On top of each foot of a walking robot sits a small potted amplifier that needs a hood. It is 20 mm wide, 22 long and 7 high, and lies on a flat aluminium plate from 82 to 104 mm ahead of the ankle, on the centre line. Two thin leads come up through the plate at 122.5 mm ahead, 11.5 mm to either side, and a cable and two more leads arrive from behind, all close to the plate.

The toe cover around it has a window, 30.6 mm wide, from 77.7 to 127.3 mm ahead, with 2 mm corners. The cover's surface stands 8.7 mm above the plate at the window's front edge and 17 mm at its rear edge; please finish flush with it, but in a dark colour. Expect scuffs and the odd kick. We build 60 feet a year.

The window gives the plan: 30 × 49 mm with 2 mm corners, which leaves 0.3 mm all round. The roof slopes from 17 mm above the plate at the rear to 11.7 mm, and then, over its front 12 mm, more steeply to 8.7 mm at the edge. That keeps within half a millimetre of the toe cover's surface, which dips toward the toe: a single slope down to 10 mm would leave the hood's front edge about 1.3 mm proud, where a kick can catch it. The hollow under the front 12 mm slopes too, from 8.9 mm down to 6.4 mm at the front wall, which keeps the roof's thickness and still clears the leads.

Inside it is hollow, and open below and behind. The rear opening lets the cable and leads in without a notch, and the hollow reaches far enough ahead to cover the two front leads. Above the amplifier there are at least 3 mm of air, and 3 mm on either side.

Side and front walls are 2 mm. The roof is nearly 3 mm, since that is where a kick or a heel lands.

It stands on the plate and is glued down, as there is no room for screws beside the amplifier. PA12, printed and painted charcoal, needs no tool for 60 pieces and takes knocks without cracking.

The model, in FreeCAD:

```python
"""Toe pad. The dark hood over the amplifier, in the toe cover's window. The origin is on the ankle's axis, 47 above the plate, and -y is ahead."""

import FreeCAD as App
import Part
from FreeCAD import Vector

ANKLE_Z = 64  # over the floor
WALL = 2  # covers
SOLE_T, TREAD_T, TREAD_GAP, FOOT_PLATE_T = 2, 7, 1, 7
TREAD_LOW = SOLE_T - ANKLE_Z
PLATE_LOW = TREAD_LOW + TREAD_T + TREAD_GAP
PLATE_TOP = PLATE_LOW + FOOT_PLATE_T
TOE_PAD = (-15, 15, -127, -78)


def prism(start, end, *corners):
    """The solid from x = start to x = end over corners (y, z)."""
    points = [Vector(start, y, z) for y, z in corners]
    face = Part.Face(Part.makePolygon(points + points[:1]))
    return face.extrude(Vector(end - start, 0, 0))


x0, x1, y0, y1 = TOE_PAD
hood = Part.makeBox(x1 - x0, y1 - y0, -PLATE_TOP, Vector(x0, y0, PLATE_TOP))
upright = [e for e in hood.Edges if e.BoundBox.ZLength > 1]
hood = hood.makeFillet(2, upright)
hood = hood.cut(prism(x0, x1, (y0, -38.3), (y0 + 12, -35.3), (y1, -30), (y1, 0), (y0, 0)))  # the front 12 dips with the toe cover
hood = hood.cut(prism(x0 + WALL, x1 - WALL, (y0 + WALL, PLATE_TOP), (y1, PLATE_TOP), (y1, -33), (y0 + 12, -38.1), (y0 + WALL, -40.6)))

result = hood.removeSplitter()
Part.show(result)
```
